A 16 mm ball-shaped bush rests in a cone at the closed end of a motor can, and something has to keep it there. Take the ball's centre as datum, with minus toward the can's open end, the only way in.

The pocket round the ball is 29.0 mm across in mild steel. Its wall is straight from -0.6 to -3.3 mm, and its floor lies at +1.7 mm. The ball is 10 mm long and has a band 15.6 mm across round its middle, so only its rounded ends can be pushed on. An 8 mm shaft runs through it, and widens to 10 mm at -9.3 mm.

A stall pushes the ball sideways with 66 N, and the cone, at 33 degrees to the axis, turns that into a push out of the seat. The ball must still be able to tilt. It goes in once, for good. 50,000 a year.

66 N sideways on a 33 degree cone pushes the ball out with 66 x tan 33 = 43 N, so the spring must give more than that and still let the ball tilt. I use a star of 0.4 mm spring steel, stamped and bent in one die.

The ring, 24.6 mm across, lies round the ball's band. Six fingers, 4 mm wide, bend back by 50 degrees toward the open end and bear on the ball's rounded end at a radius of 6.6 mm. They sit 0.3 mm further in than the ball allows. I estimate 70 N from that, to be tested, because small bending errors change it a lot.

Behind each finger a 2.5 mm barb points outward and also trails back by 50 degrees. Its tip reaches a radius of 14.7 mm in a pocket of 14.5. It slides in, and digs in when pushed back. No thread, rivet or weld is needed at the bottom of the can.

The model, in CadQuery:

```python
"""Bush retainer. Spring star: its barbs trail, so that they slide into the can's pocket and lock there; its fingers push the ball into the cone.
z = 0 is the ring's face toward the can's open end, 1.4 mm to the minus side of the ball's centre once fitted; +z points to the closed end."""

from math import cos, radians, sin
import cadquery as cq

CAN_WALL = 2
POCKET_D = 33
RETAINER_D, RETAINER_BORE, RETAINER_T, RETAINER_FINGERS, RETAINER_ROOT_R, RETAINER_BEND, RETAINER_BEND_R = 24.6, 21.4, 0.4, 6, 10.4, 50, 2
FINGER_WIDTH = 4
FINGER_LENGTH = 3
BARB_ROOT_R, BARB_WIDTH, BARB_BITE = 12.4, 2.5, 0.2
BARB_R = POCKET_D / 2 - CAN_WALL + BARB_BITE
BARB_LENGTH = (BARB_R - BARB_ROOT_R - (RETAINER_BEND_R + RETAINER_T) * sin(radians(RETAINER_BEND))) / cos(radians(RETAINER_BEND))


def strip(root, way, length, width):
    """A strip bent down from the ring at x = root, outward (way = 1) or inward (way = -1); its flat start lies 1 mm into the ring."""
    inner, outer = RETAINER_BEND_R, RETAINER_BEND_R + RETAINER_T

    def point(r, angle, along=0):
        """Point at that radius and angle of the bend, then moved along the tangent."""
        a = radians(angle)
        return root + way * (r * sin(a) + along * cos(a)), r * cos(a) - along * sin(a) - RETAINER_BEND_R

    return (
        cq.Workplane("XZ")
        .moveTo(root - way, 0)
        .lineTo(root, 0)
        .threePointArc(point(inner, RETAINER_BEND / 2), point(inner, RETAINER_BEND))
        .lineTo(*point(inner, RETAINER_BEND, length))
        .lineTo(*point(outer, RETAINER_BEND, length))
        .lineTo(*point(outer, RETAINER_BEND))
        .threePointArc(point(outer, RETAINER_BEND / 2), (root, RETAINER_T))
        .lineTo(root - way, RETAINER_T)
        .close()
        .extrude(width / 2, both=True)
    )


finger = strip(RETAINER_ROOT_R, -1, FINGER_LENGTH, FINGER_WIDTH)
barb = strip(BARB_ROOT_R, 1, BARB_LENGTH, BARB_WIDTH)

retainer = cq.Workplane("XY").circle(RETAINER_D / 2).circle(RETAINER_BORE / 2).extrude(RETAINER_T)
for k in range(RETAINER_FINGERS):
    for arm in (finger, barb):
        retainer = retainer.union(arm.rotate((0, 0, 0), (0, 0, 1), 360 * k / RETAINER_FINGERS), clean=True)

result = retainer
```
